This piece joins the turning mast of an overhead lift arm to its spindle. Take the slew axis as datum. A 140 mm square column stands centred on one face, and the piece shuts its end airtight against 8 bar. The spindle's 82 mm shank passes through on the axis, and its 100 mm head rests on the column's side. A lug for the lift cylinder, 50 mm long and 40 mm wide, stands on the same face with its centre 221 mm out. It pulls away from the face with up to 7.5 kN on every lift, and 9 kN when the arm lands on its end buffer. On the other face, 170 mm out on the same side, hangs a brake bracket 65 mm wide and 4 mm thick. Allow for a 10 mm fillet round the column. Indoor use; 60 a year.

Every joint here is a weld and the outline is flat, so I laser-cut it from S355 plate.

Thickness comes from the cylinder's pull. The lug's centre is 141 mm beyond the toe of the column's fillet, which gives 7.5 kN × 141 mm = 1.06 kN m. Across 170 mm of 20 mm plate that is 93 N/mm², or 112 at 9 kN. A 15 mm plate would see 165, too much for a weld toe loaded on every lift.

The body is 170 mm square, which leaves a 15 mm ledge round the column for its 10 mm fillet. From there the nose tapers to 92 mm at 255 mm out, because the moment falls toward the lug. That leaves 9 mm beyond the lug for its weld, and the plate is still about 130 mm wide where the bracket hangs. The bore is 82.4 mm, so the shank slips in before welding. Corners have a 2 mm radius.

The part in CadQuery (millimetres):

```python
"""Foot plate."""

import cadquery as cq

WELD_GAP = 0.4  # on the diameter, where one piece of a weldment sits in another
SPINDLE_SHANK = 82
FOOT_HALF = 85
FOOT_NOSE = 255
FOOT_NOSE_HALF = 46
FOOT_T = 20

half = [(-FOOT_HALF, -FOOT_HALF), (FOOT_HALF, -FOOT_HALF), (FOOT_NOSE, -FOOT_NOSE_HALF)]
result = (
    cq.Workplane("XY")
    .polyline(half + [(x, -y) for x, y in half[::-1]])
    .close()
    .extrude(FOOT_T)
    .edges("|Z")
    .fillet(2)
    .cut(cq.Workplane("XY").circle((SPINDLE_SHANK + WELD_GAP) / 2).extrude(FOOT_T))
)
```
